- Staff tap table numbers on a touch screen at the back of a delivery robot. This housing holds it on the curved body.
- Datum: the robot's axis and the floor; y rearward.
- Screen face: centre at y 213, z 1,039, turned 30° upward for a standing reader.
- Screen: glass 236 × 158 × 3, with a back of 218 × 140 that stands 8 deep. Mass 0.42 kg.
- Body skin, on the middle line: y 226 at z 962, y 218 at z 990, y 192 at z 1,039. Its full surface is given. The lead comes out of a 20 mm hole at z 990.
- Room: within 300 of the axis, so that it clears when the robot turns.
- Load: firm presses of a finger, 50 N. Wiped wet. 150 a year.

The face is flat and tilted, while the back must close on a curved skin. I print the housing in PA12 powder, which needs no tool at this volume, and then fill, sand and paint it.

The face is 252 × 178. A 3.2 deep seat of 236.9 × 158.9 takes the glass flush, with about 0.5 round it, so a cloth doesn't catch. Inside it a well of 222 × 144, 11.5 deep, clears the screen's back by 2 at the sides and 0.5 below. The glass so rests on a ledge about 7 wide, which takes the finger's press and gives room for adhesive tape. The tape is 0.2 thick, and the seat is deeper than the glass by as much: in a seat of 3 the glass would stand 0.2 proud.

The sides spread by 1.5° toward the body and are trimmed to its skin with 0.1 for the bond. Walls are 2 mm and the back is open. A 20 mm hole low in the well's floor lies close to the body's lead hole, so the lead runs almost straight.

CAD program (FreeCAD, mm):

```python
"""Screen pod. The origin is the middle of the screen's face, not the robot's axis and floor: x runs across the face, y up its slope and z out of it."""

import math
import FreeCAD as App
import Part
from FreeCAD import Vector


def sin(angle):
    return math.sin(math.radians(angle))


def cos(angle):
    return math.cos(math.radians(angle))


def tan(angle):
    return math.tan(math.radians(angle))


TRIM_WALL = 2
RING_HALF_W, RING_HALF_D, RING_BOTTOM, RING_MID, RING_TOP = 202, 239, 371, 720, 1118
RING_DRAFT = 1.5
RING_FULL_ACROSS, RING_FULL_DEEP, RING_FULL_TOP, RING_FULL_BOTTOM = 8.5, 2.3, 4.4, 3.75  # 2 is an ellipse, more is squarer
RING_TUCK_DEEP, RING_TUCK_TOP, RING_TUCK_BOTTOM = 0.48, 0.3, 0.08  # how far the oval draws in toward the sides
RING_STATIONS = (0.3, 0.8, 2, 4, 7.5, 12, 18, 26, 37, 51, 69, 92, 122, 160)  # sections, from the side inward
POD_Y, POD_Z, POD_TILT, POD_SIZE, SCREEN_SIZE = 213, 1039, 30, (252, 178), (236, 158)
SCREEN_GLASS = 3
SCREEN_TAPE = 0.2  # under the glass, which so lies flush
POD_WELL = 11.5
POD_LEAD = (0, -46)
SHELL_CABLE_HOLE = 20
POD_FACE = App.Placement(Vector(0, -POD_Y, POD_Z), App.Rotation(Vector(1, 0, 0), 90 - POD_TILT))


def ring_oval(x, upper):
    """Half depth, height from the middle, and fullness of the body's oval section at x."""
    left = max(1 - abs(x / RING_HALF_W) ** RING_FULL_ACROSS, 1e-9)
    depth = RING_HALF_D * left ** RING_TUCK_DEEP
    if upper:
        return depth, (RING_TOP - RING_MID) * left ** RING_TUCK_TOP, RING_FULL_TOP
    return depth, (RING_MID - RING_BOTTOM) * left ** RING_TUCK_BOTTOM, RING_FULL_BOTTOM


def ring_point(x, turn):
    depth, height, full = ring_oval(x, turn > 0)
    y = depth * abs(cos(turn)) ** (2 / RING_FULL_DEEP)
    lean = y * tan(RING_DRAFT)
    return Vector(x * (1 - lean / RING_HALF_W), -y, RING_MID + math.copysign((height - lean) * abs(sin(turn)) ** (2 / full), turn))


def ring_level(x, y, z):
    """Below 1 inside the body's skin, above 1 outside."""
    lean = abs(y) * tan(RING_DRAFT)
    depth, height, full = ring_oval(x / (1 - lean / RING_HALF_W), z > RING_MID)
    return abs(y / depth) ** RING_FULL_DEEP + abs((z - RING_MID) / (height - lean)) ** full


def ring_normal(point):
    steps = (Vector(0.01, 0, 0), Vector(0, 0.01, 0), Vector(0, 0, 0.01))
    return Vector(*[ring_level(*(point + d)) - ring_level(*(point - d)) for d in steps]).normalize()


def ring_half(wall=0.0):
    """The front half of the body as one smooth solid, drawn in by wall."""
    xs = [s - RING_HALF_W for s in RING_STATIONS]
    xs += [0] + [-x for x in xs[::-1]]
    sections = []
    for x in xs:
        fine = [ring_point(x, k / 10) for k in range(-900, 901)]
        run = [0.0]
        for a, b in zip(fine, fine[1:]):
            run.append(run[-1] + (b - a).Length)
        row = []
        for k in range(37):
            s = run[-1] * k / 36
            i = min(sum(r <= s for r in run), len(run) - 1) - 1
            p = fine[i] + (fine[i + 1] - fine[i]) * ((s - run[i]) / (run[i + 1] - run[i]))
            out = Vector(math.copysign(1, x), 0, 0) if x in (xs[0], xs[-1]) else ring_normal(p)
            row.append(p - out * wall)
        row[0], row[-1] = [Vector(p.x, 0, p.z) for p in (row[0], row[-1])]
        curve = Part.BSplineCurve()
        curve.interpolate(Points=row, Parameters=[float(k) for k in range(37)])
        sections.append(Part.Wire([curve.toShape(), Part.makeLine(row[-1], row[0])]))
    return Part.makeLoft(sections, True, False, False, 8)


def rounded_rectangle(width, height, radius, z=0):
    """A closed wire around the z axis."""
    x, y = width / 2, height / 2
    a, b = x - radius, y - radius
    up = Vector(0, 0, 1)
    return Part.Wire([
        Part.makeLine(Vector(-a, -y, z), Vector(a, -y, z)),
        Part.makeCircle(radius, Vector(a, -b, z), up, 270, 360),
        Part.makeLine(Vector(x, -b, z), Vector(x, b, z)),
        Part.makeCircle(radius, Vector(a, b, z), up, 0, 90),
        Part.makeLine(Vector(a, y, z), Vector(-a, y, z)),
        Part.makeCircle(radius, Vector(-a, b, z), up, 90, 180),
        Part.makeLine(Vector(-x, b, z), Vector(-x, -b, z)),
        Part.makeCircle(radius, Vector(-a, -b, z), up, 180, 270),
    ])


def pod_body(wall):
    """The pod with the screen's seat and well, under its face at z = 0, drawn in by wall."""
    width, height, radius = POD_SIZE[0] - 2 * wall, POD_SIZE[1] - 2 * wall, 12 - wall
    flare = 90 * tan(1.5)
    top = rounded_rectangle(width, height, radius, -wall)
    bottom = rounded_rectangle(width + 2 * flare, height + 2 * flare, radius + flare, -wall - 90)
    pod = Part.makeLoft([top, bottom], True, True)
    pod = pod.makeFillet(3.5 - wall, [e for e in pod.Edges if e.CenterOfMass.z > -wall - 0.1])
    for grow, radius, depth in ((0.9, 6, SCREEN_GLASS + SCREEN_TAPE), (-14, 3, POD_WELL)):
        outline = rounded_rectangle(SCREEN_SIZE[0] + grow + 2 * wall, SCREEN_SIZE[1] + grow + 2 * wall, radius + wall)
        pod = pod.cut(Part.Face(outline).extrude(Vector(0, 0, -depth - wall)))
    return pod


def body_under_pod():
    return ring_half(-0.1).transformed(POD_FACE.inverse().toMatrix())


part = pod_body(0).cut(pod_body(TRIM_WALL))
part = part.cut(Part.makeCylinder(SHELL_CABLE_HOLE / 2, 4, Vector(*POD_LEAD, -POD_WELL - 4)))
part = part.cut(body_under_pod())

result = part.removeSplitter()
Part.show(result)
```
